- Dust box of a robot vacuum: at least 250 ml ahead of its filter, and the user must see how full it is.
- Datum: robot's centre, x to its left, y rearward, z from the floor.
- Well: 105.2 x 109.2 mm at z 63.2, centred at y 1, closing by 0.6° downward. For x within 19 mm it reaches y -55.8 and 57.8; at the rear, from x 0 to 19, it reaches y 64.6.
- Stands on ribs at z 20.6. Two seals push up with 4.5 N.
- Ports in the floor: 60 x 6.5 mm, air in at y -38, out at y 44.
- Cover: lies on the rim at z 61.5 and holds the box down with catches of its own in the well; clips hook at z 50.5, at x 10 (rear) and x -10 (front).
- Filter: upright panel, 3 mm thick, at y 33.
- Flap: 0.3 mm rubber over the inlet, with 3.2 mm holes at x -22, 0, 22, y -44.2.
- It must go in only one way round.
- 100,000 a year.

A clear ABS shows the dust and survives being knocked out over a waste bin. It is injection moulded as a deep box, 104 x 108 x 41 mm, with 1.5 mm walls and 1° of draft. Ahead of the filter that leaves about 100 x 83 x 39 mm = 320 ml, less the inlet and the cover's finger wells.

The inlet rises as a chimney to z 33, 11 mm above the floor, so that dirt does not slide back. The flap lies on top. Three pegs in front of it take the flap's holes and are melted over into 4.6 mm heads, which saves screws and glue.

Ribs on walls and floor make an upright groove, so the filter slides out upward. Toward the floor the outer faces of the wall ribs lean out by 0.38 mm, while the side walls lean in. They therefore start at x 50.7 at the top and end at 51.08, 0.23 mm inside the wall's outer face; from x 51 their feet would come through it by 0.07 mm. A small ledge on each end wall catches the cover's clip.

The deep part of the well is at the rear only. A rib of 7 mm there, at x 16.5, fits it and meets the well's edge if the bin is turned round.

The model, in build123d:

```python
"""Bin. The pegs are heat-staked over the flap."""

import math
from build123d import *

THIN = 1.6  # the key
DRAFT = 1
RIB_DRAFT = 0.6  # ribs and ledges
SIDES = (1, -1)  # behind and ahead of the filter
FAR = 200  # reach of cutters
PORT_L, PORT_W, PORT_ROUND, INLET_Y, OUTLET_Y = 60, 6.5, 3, -38, 44  # 2.5 l/s rise through it at 6.5 m/s
BIN_W, BIN_L, BIN_Y, BIN_ROUND, BIN_WALL, BIN_Z = 104, 108, 1, 6, 1.5, (20.6, 61.5)
WELL_Z = 34
TONGUES_X = 10
CLIP_W = 8
CLIP_Z = 50.5
CLIP_GAP = 1.1
KEY_X = 16.5
KEY_L = 7
CHIMNEY_Z, FLAP_T, FLAP_PEG_D, STAKE_D, STAKE_H = 33, 0.3, 3.2, 4.6, 1
FLAP_PEGS = [(x, -44.2) for x in (-22, 0, 22)]
FILTER_Y = 33
FILTER_T = 3
FILTER_TOP = 58.3


def lean(height, draft=DRAFT):
    return height * math.tan(math.radians(draft))


def polygon(*corners):
    """A face through corners (u, v), or (u, v, radius) where one is rounded."""
    with BuildSketch() as outline:
        with BuildLine():
            Polyline(*[c[:2] for c in corners], close=True)
        make_face()
        for corner in corners:
            if len(corner) > 2:
                fillet(outline.vertices().sort_by_distance((*corner[:2], 0))[0], corner[2])
    return outline.face()


def oblong(x, y, width, length, radius=0):
    with BuildSketch() as outline:
        with Locations((x, y)):
            RectangleRounded(width, length, radius) if radius else Rectangle(width, length)
    return outline.face()


def upright(outline, z0, z1):
    return Solid.extrude(Pos(0, 0, z0) * outline.face(), (0, 0, z1 - z0))


def tapered(outline, z0, z1, draft=DRAFT):
    """The outline, true to size at z0, drawn to z1 with its sides leaning in; out, if the draft is negative."""
    solid = upright(outline, z0, z1)
    sides = [face for face in solid.faces() if face.bounding_box().size.Z > 0.01]
    return solid.draft(sides, Plane((0, 0, z0), z_dir=(0, 0, z1 - z0)), draft)


def block(x0, x1, y0, y1, z0, z1, draft=0):
    outline = oblong((x0 + x1) / 2, (y0 + y1) / 2, abs(x1 - x0), abs(y1 - y0))
    return tapered(outline, z0, z1, draft) if draft else upright(outline, z0, z1)


def rod(x, y, z0, z1, d, draft=0):
    """A round post or hole, d across at z0."""
    base, height = Plane((x, y, z0), x_dir=(1, 0, 0), z_dir=(0, 0, z1 - z0)), abs(z1 - z0)
    return Solid.make_cone(d / 2, d / 2 - lean(height, draft), height, base) if draft else Solid.make_cylinder(d / 2, height, base)


def across(profile, x0, x1):
    """A profile in y and z, drawn along x."""
    return Solid.extrude(Plane.YZ.offset(x0) * profile, (x1 - x0, 0, 0))


def fin(profile, x, thickness, root_z, tip_z):
    """A rib with a profile in y and z, thickest at its root."""
    return across(profile, x - thickness, x + thickness) & block(x - thickness / 2, x + thickness / 2, -FAR, FAR, root_z, tip_z, RIB_DRAFT)


def both_sides(*solids):
    return [*solids, *[solid.mirror(Plane.YZ) for solid in solids]]


def port(y, grow=0.0):
    return oblong(0, y, PORT_L + 2 * grow, PORT_W + 2 * grow, PORT_ROUND + grow)


def at_rear(solid):
    """A feature given about the bin's rear wall, at y = 0."""
    return Pos(0, BIN_Y + BIN_L / 2) * solid


def both_ends(*solids):
    """Features given about the bin's rear wall, and the same turned to its front wall."""
    return [Pos(0, BIN_Y) * Rot(0, 0, angle) * Pos(0, BIN_L / 2) * solid for angle in (0, 180) for solid in solids]


def bin_outline(grow=0.0):
    return oblong(0, BIN_Y, BIN_W + 2 * grow, BIN_L + 2 * grow, BIN_ROUND + grow)


def bin_room():
    return tapered(bin_outline(-BIN_WALL), BIN_Z[1], BIN_Z[0] + BIN_WALL)


def chimney_bore():
    return tapered(port(INLET_Y), BIN_Z[0], CHIMNEY_Z)


def bin_blank():
    """As moulded, with plain pegs for the flap."""
    (bottom, top), floor, side = BIN_Z, BIN_Z[0] + BIN_WALL, BIN_W / 2 - 1
    peg = FLAP_T + STAKE_H * (STAKE_D / FLAP_PEG_D) ** 2
    with BuildPart() as box:
        add(tapered(bin_outline(), top, bottom))
        add(bin_room(), mode=Mode.SUBTRACT)
        # chimney over the floor slot, with three posts along its front whose pegs hold the flap
        add(tapered(port(INLET_Y, BIN_WALL), floor, CHIMNEY_Z))
        add([*[rod(x, y, floor, CHIMNEY_Z, FLAP_PEG_D + 1.2, DRAFT) for x, y in FLAP_PEGS], *[rod(x, y, CHIMNEY_Z, CHIMNEY_Z + peg, FLAP_PEG_D) for x, y in FLAP_PEGS]])
        # ledges for the cover's clips
        add(both_ends(block(TONGUES_X - CLIP_W / 2, TONGUES_X + CLIP_W / 2, -1, CLIP_GAP - 0.2, top, CLIP_Z, RIB_DRAFT)))
        # the key, which also backs the finger that opens the cover
        add(at_rear(fin(polygon((-1, top), (KEY_L, top), (KEY_L - 0.3, WELL_Z + 8), (-1, WELL_Z)), KEY_X, THIN, top, WELL_Z)))
        # grooves for the filter frame; the wall ribs lean out toward the floor, where their feet must stay inside the wall
        for s in SIDES:
            near, far = FILTER_Y + s * (FILTER_T / 2 + 0.5), FILTER_Y + s * (FILTER_T / 2 + 1.5)
            add([*both_sides(block(side - 3.5, side - 0.3, near, far, FILTER_TOP, floor, -RIB_DRAFT)), block(-side + 2, side - 2, near - s * 0.3, far, floor, floor + 2.5)])
        add([chimney_bore(), upright(port(OUTLET_Y), bottom, floor)], mode=Mode.SUBTRACT)
    return box.part


flap = CHIMNEY_Z + FLAP_T
with BuildPart() as box:
    add(bin_blank())
    add([rod(x, y, flap, flap + 5, STAKE_D) for x, y in FLAP_PEGS], mode=Mode.SUBTRACT)
    add([rod(x, y, flap, flap + STAKE_H, STAKE_D) for x, y in FLAP_PEGS])

result = box.part
```
